This block steadies the top of a cinema camera in a gimbal's cage. It rides on two cross tubes and holds a rail that is screwed to the camera. Both slides are set by hand, then locked. Datum: midway between the tubes' axes, with x along the tubes and z toward the camera.

- Tubes: 15 mm, at y = ±12.5. A loose jaw on their far side is drawn toward the block by an M3 screw on the z axis, with 500 N.
- Rail: runs along y with its foot at z = 20. It is a 60° dovetail, 4.4 mm high and 17.8 mm wide at its sharp foot, centred on x = 0.
- One flank of the rail is held by a second loose jaw. Its heel bears at x = 12, from z = 8 to 9.2, and its M3 screw pulls along x at z = 17, also with 500 N. Up to 360 N of that reaches the rail.
- Mass counts, as the part moves with the camera.
- 1,000 a year.

Both slides have a loose jaw on one side, so this block supplies the fixed half of each. For the tubes it has two saddles of 15.05 mm bore. They stop 1 mm short of the tubes' middle, so the jaw grips before it can meet the block.

For the rail it has one fixed dovetail lip along the side at x = -12, 3 mm thick at its root, 4 mm high and 44 mm long. At its upper edge, 360 N outward and the 208 N upward that the 60° flank adds give (360 × 4 + 208 × 3.8) / 66 mm³ = 34 MPa there.

I mill it from 6061. Both saddles are cut in one set-up, which keeps them parallel so that the block slides freely.

Two pockets, 10 mm deep, take out metal that carries little, and leave 2.5 mm above each tube. The 9 mm web between them stays, because the rail jaw's draw screw has its thread in it. The tube jaw's screw has its thread lower down, in the metal between the saddles.

The model, in build123d:

```python
"""Top clamp."""

import math
from functools import cache
from build123d import *

CLAMP_PLAY = 0.05  # clamp bores over their tubes
PITCH = {2: 0.4, 2.5: 0.45, 3: 0.5, 4: 0.7}
ROD_D = 15
PAIR = 12.5
JAW_R = 9.5
JAW_GAP = 2
CLAMP_HALF = PAIR + JAW_R
FLOOR = 20
DOVETAIL_H = 4
DOVETAIL_ANGLE = 60
RAIL_W = 3
JAW_SCREW_Z = 17
DOVETAIL_RUN = DOVETAIL_H / math.tan(math.radians(DOVETAIL_ANGLE))
TOP_HALF = 12
CUT = Mode.SUBTRACT
X, Y, Z = Vector(1, 0, 0), Vector(0, 1, 0), Vector(0, 0, 1)


def across(axis, at=0):
    """The sketch plane across an axis: (y, z) across X, (x, z) across Y, (x, y) across Z."""
    return {"X": Plane.YZ.offset(at), "Y": Plane.XZ.offset(-at), "Z": Plane.XY.offset(at)}[axis]


def outline(corners, plane=Plane.XY):
    """A closed sketch through corners (u, v) or (u, v, radius)."""
    turns = []
    if sum(a[0] * b[1] - a[1] * b[0] for a, b in zip(corners, corners[1:] + corners[:1])) < 0:
        corners = corners[::-1]
    for before, corner, after in zip(corners[-1:] + corners[:-1], corners, corners[1:] + corners[:1]):
        at, radius = Vector(corner[:2]), corner[2] if len(corner) > 2 else 0
        if radius:
            back, on = ((Vector(p[:2]) - at).normalized() for p in (before, after))
            half = math.radians(back.get_angle(on)) / 2
            leg = radius / math.tan(half)
            turns.append((at + back * leg, at + (back + on).normalized() * (radius / math.sin(half) - radius), at + on * leg))
        else:
            turns.append((at,))
    with BuildSketch(plane) as sketch:
        with BuildLine():
            for turn, following in zip(turns, turns[1:] + turns[:1]):
                if len(turn) == 3:
                    ThreePointArc(*turn)
                if (following[0] - turn[-1]).length > 1e-6:
                    Line(turn[-1], following[0])
        make_face()
    return sketch.sketch


def oblong(u0, u1, v0, v1, radius=0):
    return [(u0, v0, radius), (u1, v0, radius), (u1, v1, radius), (u0, v1, radius)]


def centred(length, width, radius=0, u=0, v=0):
    return oblong(u - length / 2, u + length / 2, v - width / 2, v + width / 2, radius)


def prism(axis, corners, start, end, mode=Mode.ADD):
    extrude(outline(corners, across(axis, start)), amount=end - start, dir={"X": X, "Y": Y, "Z": Z}[axis], mode=mode)


def rods(axis, centres, d, start, end, mode=Mode.ADD):
    with BuildSketch(across(axis, start)) as circles:
        with Locations(*centres):
            Circle(d / 2)
    extrude(circles.sketch, amount=end - start, dir={"X": X, "Y": Y, "Z": Z}[axis], mode=mode)


def turned(profile, mode=Mode.ADD):
    """A profile of (radius, z) revolved about z."""
    revolve(outline(profile, Plane.XZ), Axis.Z, mode=mode)


def holes(mouths, way, d, depth, lead=0, through=False):
    """Holes from their mouths along way, with a lead-in chamfer at each open end."""
    r = d / 2
    mouth = [(r + lead, 0), (r, lead)] if lead else [(r, 0)]
    far = [(r, depth - lead), (r + lead, depth)] if lead and through else [(r, depth)]
    with BuildPart() as cutter:
        turned([(0, 0), *mouth, *far, (0, depth)])
    with Locations(*[Plane(at, z_dir=way) for at in mouths]):
        add(cutter.part, mode=CUT)


def tapped(mouths, way, d, depth):
    """Blind threads; the tap drill goes two pitches further."""
    holes(mouths, way, d, depth)
    holes(mouths, way, round(d - PITCH[d], 2), depth + 2 * PITCH[d])


def slider(half, toggles):
    """A block that rides on a pair of cross tubes, with the fixed rail of a dovetail; z toward the camera."""
    foot = RAIL_W - half
    prism("X", oblong(-CLAMP_HALF, CLAMP_HALF, JAW_GAP / 2, FLOOR), -half, half)
    prism("Y", [(-half, FLOOR), (foot, FLOOR), (foot + DOVETAIL_RUN, FLOOR + DOVETAIL_H), (-half, FLOOR + DOVETAIL_H)], -CLAMP_HALF, CLAMP_HALF)
    rods("X", [(-PAIR, 0), (PAIR, 0)], ROD_D + CLAMP_PLAY, -half, half, CUT)
    tapped([(x, 0, JAW_GAP / 2) for x in toggles], Z, 3, 7.5)
    tapped([(half, 0, JAW_SCREW_Z)], -X, 3, 12)


@cache
def make_top_clamp():
    with BuildPart() as clamp:
        slider(TOP_HALF, [0])
        for side in (-1, 1):  # lightening pockets
            prism("Z", centred(13, 15, 3.2, 1, side * 12), 10, FLOOR, CUT)
    return clamp.part


result = make_top_clamp()
```
